- One side's landing gear for a 3 kg quadcopter: it stands on the ground along its whole length and holds the frame up.
- It hangs from two cross tubes whose axes are 147 mm above the floor and 260 mm apart, front to rear.
- Under each tube is a clamp with a round socket of 8.1 mm bore, 12 mm deep, its mouth 25 mm from the tube's axis. A 2 mm hole crosses each socket from side to side, 17 mm from that axis.
- The rear socket points straight down. The front one is turned 8°, so that a leg from it runs rearward as it descends.
- Landings come at 1 m/s down with up to 0.5 m/s of sideways drift (the drift alone carries 0.375 J). In a bad one this part should give before the frame, whose cross tubes yield at about 70 N m.
- Grass, gravel, wet. 200 a year, plus replacements.

Both legs and the ground rail can be one tube, so nothing has to be joined near the floor. The sockets fix the outside at 8 mm; I take a 1 mm wall in 6061.

The legs end 13 mm from the cross tubes' axes, on the sockets' floors. The front leg follows its socket's 8° and meets the rail about 20 mm behind the front tube's axis. Both corners have an 18 mm centreline radius. That is tight for hardened 6061, so the tube is bent soft and aged afterwards. A 2 mm hole 4 mm from each end matches the sockets' cross holes.

A side force at the floor acts 122 mm below the socket's mouth. At 240 MPa the leg yields at 240 × 34.4 / 122 = 68 N, or 8.3 N m, far below what the cross tube takes. Four legs store the drift's 0.375 J; a landing on one skid bends it. That is the intended order of failure.

CAD program (build123d, mm):

```python
"""Skid."""

import math
from build123d import *

PIN_D = 2  # spring pins
FRAME_Z = 147
CROSS_Y = 130
TUBE_WALL = 1
SKID_D, SKID_BEND, SKID_RAKE = 8, 18, 8
SOCKET_END = 25
SOCKET_DEPTH = 12
SKID_PIN = 4


def skid_corners():
    """Top of the front leg, the two corners on the floor and top of the rear leg, as (y, z)."""
    rake, inside = math.radians(SKID_RAKE), SOCKET_END - SOCKET_DEPTH
    return [(inside * math.sin(rake) - CROSS_Y, FRAME_Z - inside * math.cos(rake)), ((FRAME_Z - SKID_D / 2) * math.tan(rake) - CROSS_Y, SKID_D / 2), (CROSS_Y, SKID_D / 2), (CROSS_Y, FRAME_Z - inside)]


with BuildPart() as skid:
    with BuildLine(Plane.YZ) as path:
        FilletPolyline(*skid_corners(), radius=SKID_BEND)
    line = path.wire()
    with BuildSketch(Plane(line @ 0, z_dir=line % 0)):
        Circle(SKID_D / 2)
        Circle(SKID_D / 2 - TUBE_WALL, mode=Mode.SUBTRACT)
    sweep(path=line)
    with Locations(line @ 0 + (line % 0) * SKID_PIN, line @ 1 - (line % 1) * SKID_PIN):
        Cylinder(PIN_D / 2, 2 * SKID_D, rotation=(0, 90, 0), mode=Mode.SUBTRACT)

result = skid.part
```
